- The soft tip of a solenoid valve's plunger. It closes a tiny pilot hole in a plastic disc.
- Hole: 0.9 mm, in a raised lip 1.1 mm across.
- With the valve shut, the plunger's 7 mm wide shoulder stands 4 mm above the lip.
- From that shoulder projects a neck, 3.2 mm across and 1.2 mm long, then a knob 4 mm across and 1.3 mm long with a 0.5 mm chamfer at its end.
- The plunger lifts 2 mm, and its tip then enters a tube of 7.3 mm bore.
- Closing force: about 0.55 N of spring, plus 0.8 N of water at 8.6 bar.
- Drinking-quality water, 5 to 50 °C. Quantity: 2,400 a year.

With barely half a newton of spring at low pressure, only a soft, clean face will seal the pilot. The bumper is compression-moulded EPDM, which stands warm water well. The mould parts at the mouth, on the plunger's side, so no flash can reach the sealing face.

It is a plain cylinder, 4 mm high to fill the distance from shoulder to lip, and 6.2 mm across. That leaves 0.55 mm all round in the tube, so the rubber doesn't rub as the plunger lifts. Between knob and lip lies 1.5 mm of rubber to take the dent.

The cavity copies the knob and neck, so the part buttons on without glue. Its 3.2 mm mouth stretches by 25% over the 4 mm knob, and 1.1 mm of rubber surrounds the knob to hold it there. The narrow lip presses hard, so wear of this face needs a cycle test.

The model, in CadQuery:

```python
"""Bumper."""

import cadquery as cq

BUMPER_D, BUMPER_H, BUMPER_T = 6.2, 4, 1.5
KNOB_D, KNOB_NECK, KNOB_TOP = 4, 3.2, 2.8  # the bumper buttons on to it
EDGE = 0.5

knob = (
    cq.Workplane("XZ")
    .polyline([
        (0, BUMPER_T),
        (KNOB_D / 2 - EDGE, BUMPER_T),
        (KNOB_D / 2, BUMPER_T + EDGE),
        (KNOB_D / 2, KNOB_TOP),
        (KNOB_NECK / 2, KNOB_TOP),
        (KNOB_NECK / 2, BUMPER_H),
        (0, BUMPER_H),
    ])
    .close()
    .revolve(360, (0, 0, 0), (0, 1, 0))
)

bumper = cq.Workplane("XY").circle(BUMPER_D / 2).extrude(BUMPER_H).cut(knob)

result = bumper
```
